A 48 mm cable conduit arcs over the elbow of a robot arm and must be held where it reaches the forearm. This part carries the bought plastic conduit holder from a flat ledge. Take the midpoint between the ledge's two M8 threads, 40 mm apart along X, as zero; the ledge ends 20 mm out from them, at y = -20. The holder hangs below the part with its 46 × 26 mm foot centred at x = -12, y = -58, its long side turned 33° clockwise from X, seen from above. Two M6 screws, 28 mm apart, enter it from above. Allow for 300 N downward if the conduit snags. The arm moves all day in a workshop; 1,000 are wanted yearly.

Ledge and holder share one plane, so a flat plate is enough, with no bend. It is laser-cut from 4 mm S235 and zinc-plated.

The worst section is at the ledge's edge, 38 mm from the holder's centre. There the plate is 76 mm wide: 300 × 38 / (76 × 4² / 6) = 56 MPa, well below the yield of S235.

The plate lies on top of the ledge and the holder bolts to its underside beyond the edge. The foot's nearest corner is about 15 mm from the ledge, so the two don't touch, and all four screws are driven from above.

The outline follows the turned foot with a slanted end, and its corners are rounded to 8 mm. Holes of 9 and 6.6 mm give the M8 and M6 screws ordinary clearance.

CAD program (build123d, mm):

```python
"""Arm bracket."""

import math
from dataclasses import dataclass
from build123d import *

PITCH = {3: 0.5, 4: 0.7, 5: 0.8, 6: 1, 8: 1.25, 10: 1.5, 12: 1.75, 16: 2, 24: 3}
CLEAR = {3: 3.4, 4: 4.5, 5: 5.5, 6: 6.6, 8: 9, 10: 11, 12: 13.5, 16: 17.5, 24: 26}


def on_z(z, x=0, y=0, way=1):
    return Plane((x, y, z), x_dir=(1, 0, 0), z_dir=(0, 0, way))


def outline(points, blend=0):
    """A polygon in the open sketch; a third number, or blend, rounds a corner."""
    flat = [p[:2] for p in points]
    turning = sum(a[0] * b[1] - b[0] * a[1] for a, b in zip(flat, flat[1:] + flat[:1]))
    Polygon(*(flat if turning > 0 else flat[::-1]), align=None)
    for p in points:
        if radius := (p[2] if len(p) > 2 else blend):
            fillet(vertices().sort_by_distance((*p[:2], 0))[0], radius)


@dataclass
class Holes:
    """A pattern drilled into face, whose normal points out of the metal. Tapped: d and depth are the thread's."""
    face: Plane
    at: list
    d: float
    depth: float
    tapped: bool = False
    through: bool = False
    pitch: float = 0
    spot: float = 0     # a flat-bottomed counterbore of this diameter ends on the face
    above: float = 0    # and begins this far above it
    reamed: bool = False
    deep: float = 0     # the core hole runs on to this depth
    far: bool = False   # drilled from the other side
    point: float = 140  # angle of the drill's point

    @property
    def lead(self):
        return self.pitch or PITCH[self.d]

    @property
    def drill(self):
        return round(self.d - self.lead, 2) if self.tapped else self.d

    @property
    def drilled(self):
        return self.deep or self.depth + (3 * self.lead if self.tapped and not self.through else 0)

    def places(self):
        return [self.face.location * Pos(*p) for p in self.at]

    def cutters(self):
        r, core = self.d / 2, self.drill / 2
        side = [(self.spot / 2, self.above), (self.spot / 2, 0), (r, 0)] if self.spot else [(r, self.above)]
        side += [(r, -self.depth)]
        if self.drilled > self.depth:
            side += [(core, -self.depth), (core, -self.drilled)]
        tip = 0 if self.through else core / math.tan(math.radians(self.point / 2))
        return [(0, self.above), *side, (0, -self.drilled - tip)], self.places()

    def threads(self):
        return [{"male": False, "d": self.d, "pitch": self.lead, "from": list(p.position), "to": list((p * Pos(0, 0, -self.depth)).position)} for p in self.places()]


BRACKET = 4
HOLDER_THREADS = Holes(on_z(0, way=-1), [(-14, 0), (14, 0)], 6, 12, tapped=True)
ARM_HOLDER = Pos(-12, -58) * Rot(180, 0, 33)
ARM_BRACKET_HOLES = {CLEAR[8]: [(-20, 0), (20, 0)], CLEAR[6]: [tuple((ARM_HOLDER * Pos(*p)).position)[:2] for p in HOLDER_THREADS.at]}
points = [(-40, 16), (-40, -70), (-4, -88), (36, -36), (36, 16)]
holes = ARM_BRACKET_HOLES

with BuildPart() as bracket:
    with BuildSketch():
        outline(points, 8)
        for d, places in holes.items():
            with Locations(*places):
                Circle(d / 2, mode=Mode.SUBTRACT)
    extrude(amount=BRACKET)

result = bracket.part
```
